- Fixed hollow axle on which a crawler's camera head rolls endlessly.
- Datum: joint face with the lift.
- Behind it: a socket, bore 30, depth 19, sealed by two O-rings of 1.5 cord; clocking hole 3.1, 18 from the centre. The coupling nut pulls on a flange no more than 43.3 across, which has to pass through the nut's M45 × 1.5 thread.
- Ahead of it: seal 20 × 28 × 6 from 6 to 12; bearings 17 × 26 × 5 from 13 to 18 and 26 to 31; a gear on a tolerance ring with a 14 mm seat, 31 to 36, kept by a circlip.
- Inside: a slip ring, 12.5 across, its front end 23 ahead, with leads through the front; a 20 mm connector insert, 10 long, at the rear.
- Load: the front bearing presses with 1 kN, the rear one 0.86 kN the other way.
- 5 m of water. 150 yearly.

A seal lip runs on this part for its whole life, so it is turned from 420 stainless, which can be hardened there, and its bearing and seal seats are ground.

The diameters step up from the front: 14 for the gear's clutch ring, 17 for the bearings, 20 for the seal. Each part thus slides on over smaller seats, except the rear bearing, which is pressed on past the front one's seat of the same 17. A short cone leads the seal up onto its track.

The 42 mm flange is 5 mm thick. The nut pulls on it, and the clocking pin is pressed through it. Behind it the 29.9 mm spigot has two O-ring grooves, so one ring backs up the other.

The bore is 12.6 mm round the slip ring and narrows to 9 as its front stop. That leaves 2.2 mm of wall under the rear bearing, where the bending moment is about 13 N m: 39 MPa.

The model, in build123d:

```python
"""Roll spigot.

z runs to the rear from the camera's pan axis, and x is up; the joint face with the lift is at z = 127 (NECK).
"""

from functools import cache
from build123d import *

Z = Vector(0, 0, 1)
PRESS = 0.02
SEAL_LEAD = 1.5  # a cone of 27 degrees leads each lip seal onto its track: so long, and so much smaller across
NECK = 127
NECK_FLANGE = 5
CLOCK_R = 18
FORK_END = 91
CLUTCH = (14, 15.5)  # seat and bore for the tolerance rings that let roll and pan slip at a knock
ROLL_BEARINGS = (96, 109)
SLIP_SEAT = 104


def on(at, z, x=None):
    """The place with its origin at a point and its z along a direction."""
    return Location(Plane(origin=at, z_dir=z, x_dir=x))


def drill(points, out, d, depth, lead=0.0):
    """Holes that open toward out, with a 45 degree lead-in."""
    with Locations(*[on(p, out) for p in points]):
        Cylinder(d / 2, depth, align=(Align.CENTER, Align.CENTER, Align.MAX), mode=Mode.SUBTRACT)
        if lead:
            Cone(d / 2, d / 2 + lead, lead, align=(Align.CENTER, Align.CENTER, Align.MAX), mode=Mode.SUBTRACT)


def chamfered(section):
    """The corners of a half section as (radius, z), with its chamfers cut."""
    corners, points = [Vector(p[0] / 2, p[1]) for p in section], []
    for i, p in enumerate(section):
        here, ends = corners[i], (corners[i - 1], corners[(i + 1) % len(corners)])
        points += [here + (end - here).normalized() * p[2] for end in ends] if len(p) > 2 else [here]
    return [(round(p.X, 4), round(p.Y, 4)) for p in points]


def turn(section, plane=Plane.XZ, axis=Axis.Z, mode=Mode.ADD):
    """Revolves a half section."""
    with BuildSketch(plane) as half:
        with BuildLine():
            Polyline(*chamfered(section), close=True)
        make_face()
    revolve(half.sketch, axis, mode=mode)


def seal_lead(d, z, way=1):
    """The cone that begins at z and rises that way to a seal's track, as part of a half section."""
    return [(d - SEAL_LEAD, z), (d, z + way * SEAL_LEAD)][::way]


NECK_BACK = NECK - NECK_FLANGE
SPIGOT_D, NECK_RINGS = 29.9, (NECK + 4, NECK + 10)
ROLL_SPIGOT = [(9, 88.5, 0.5), (CLUTCH[0], 88.5, 0.4), (CLUTCH[0], FORK_END - 1.1), (13.4, FORK_END - 1.1), (13.4, FORK_END), (CLUTCH[0], FORK_END), (CLUTCH[0], ROLL_BEARINGS[0] + 0.2),
               (17, ROLL_BEARINGS[0] + 0.2, 0.3), (17, ROLL_BEARINGS[1] + 5), *seal_lead(20, ROLL_BEARINGS[1] + 5),
               (20, NECK_BACK), (42, NECK_BACK, 0.4), (42, NECK), (SPIGOT_D, NECK), *[p for z in NECK_RINGS for p in ((SPIGOT_D, z - 1.05), (27.6, z - 1.05), (27.6, z + 1.05), (SPIGOT_D, z + 1.05))],
               (SPIGOT_D, NECK + 18, 0.8), (20, NECK + 18, 0.3), (20, NECK + 8), (12.6, NECK + 8), (12.6, SLIP_SEAT), (9, SLIP_SEAT)]


@cache
def make_roll_spigot():
    """Stands still in the socket; the head turns on it."""
    with BuildPart() as part:
        turn(ROLL_SPIGOT)
        drill([(CLOCK_R, 0, NECK)], Z, 3 - PRESS, NECK_FLANGE)
    return part.part


result = make_roll_spigot()
```
